An air preparation unit has to hang beside the switch box on top of our valve drive, and this part carries it. Measure from the drive shaft's axis and the drive's deck, with x to the right and y to the rear.

- Below: two M5 tapped holes in the deck at x −40, y ±15. A 2 mm bracket foot shares them and lies underneath. It turns up at x −32.5, with an inside bend radius of 1.5 mm.
- Air unit: its steel hanger rests against a face at x −75 and takes one M6 bolt along x, at y −6.5 and 138 mm up. The fitter must be able to shift that bolt 5 mm up and 10 mm down.
- Room: the switch box reaches out to x −64, and the air unit's body starts at x −80.

The unit is light, but a fitter may push or pull it with 100 N along x, at the height of that bolt. The rooms are hosed down. We need 3,000 a year.

The fitter's hand decides the thickness here. 100 N at 138 mm bends the foot with 100 × 134.5 = 13.5 Nm. At the two screw holes the strip is 54 − 11 = 43 mm wide, so 3 mm sheet sees 13,500 / (43 × 3² / 6) = 209 MPa. In 2 mm sheet it would be about 470 MPa, which bends even S355. Soft DC01 can yield below 209 MPa, so I take S355.

One laser-cut strip with a single bend does the job, powder-coated against the wet. The upright leg fits between box and air unit, 8 mm from the box. The foot ends at x −34, just where the bracket foot's bend begins, so it lies flat.

The hanger's slot is 6.6 mm wide and lets the M6 bolt sit anywhere from 123 to 145 mm up. A second slot mirrors it at y +6.5, and there are four 5.5 mm holes lower down. The free corners are rounded to 2 mm.

CAD program (build123d, mm):

```python
"""Upright."""

from math import radians, tan
from build123d import *

CUT = Mode.SUBTRACT
DECK_X, DECK_Y = 40, 15  # VDI/VDE 3845: M5 at 80 x 30
SHEET = 2
STRAP_W = 54
UPRIGHT_X, UPRIGHT_END, UPRIGHT_TOP, UPRIGHT_T, UPRIGHT_R = -75, -34, 156, 3, 2.5
HANG_Y = 6.5
HANG_SLOT = (123, 145)
SPARE_ZS = (14, 32)


def outline(points, mode=Mode.ADD):
    """A polygon in the open sketch; a third number rounds that corner."""
    with BuildSketch() as shape:
        Polygon(*[p[:2] for p in points], align=None)
        for x, y, r in (p for p in points if len(p) == 3):
            fillet(shape.vertices().sort_by_distance((x, y, 0))[0], r)
    add(shape.sketch, mode=mode)


def turned(points, plane=Plane.XZ, mode=Mode.ADD, arc=360):
    """Revolves (radius, height) points about the plane's y axis."""
    with BuildSketch(plane) as section:
        outline(points)
    revolve(section.sketch, Axis(plane.origin, plane.y_dir), arc, mode=mode)


def turned_at(points, at, plane, mode):
    """The same turned feature at several places on a plane."""
    with BuildPart() as feature:
        turned(points)
    add([plane.location * Pos(*p) * feature.part for p in at], mode=mode)


def rod(d, start, end, at=((0, 0),), plane=Plane.XY, taper=0, mode=Mode.ADD):
    """Round bosses or holes along the plane's normal; they narrow from start to end."""
    tip = d / 2 - abs(end - start) * tan(radians(taper))
    turned_at([(0, start), (d / 2, start), (tip, end), (0, end)], at, plane, mode)


def strap(points):
    """A bent strip across y, from its section in x and z."""
    with BuildSketch(Plane.XZ) as section:
        outline(points)
    extrude(section.sketch, STRAP_W / 2, both=True)


with BuildPart() as upright:
    x, t = UPRIGHT_X, UPRIGHT_T
    strap([(x, SHEET, UPRIGHT_R + t), (UPRIGHT_END, SHEET), (UPRIGHT_END, SHEET + t), (x + t, SHEET + t, UPRIGHT_R), (x + t, UPRIGHT_TOP), (x, UPRIGHT_TOP)])
    fillet(upright.edges().filter_by(Axis.X).group_by(Axis.Z)[-1] + upright.edges().filter_by(Axis.Z).group_by(Axis.X)[-1], 2)
    rod(5.5, SHEET, SHEET + t, [(-DECK_X, y) for y in (-DECK_Y, DECK_Y)], mode=CUT)
    with BuildSketch(Plane.YZ.offset(x)):
        with Locations(*[(y, sum(HANG_SLOT) / 2) for y in (-HANG_Y, HANG_Y)]):
            SlotCenterToCenter(HANG_SLOT[1] - HANG_SLOT[0], 6.6, rotation=90)
        with Locations(*[(y, z) for y in (-HANG_Y, HANG_Y) for z in SPARE_ZS]):
            Circle(2.75)
    extrude(amount=t, mode=CUT)

result = upright.part
```
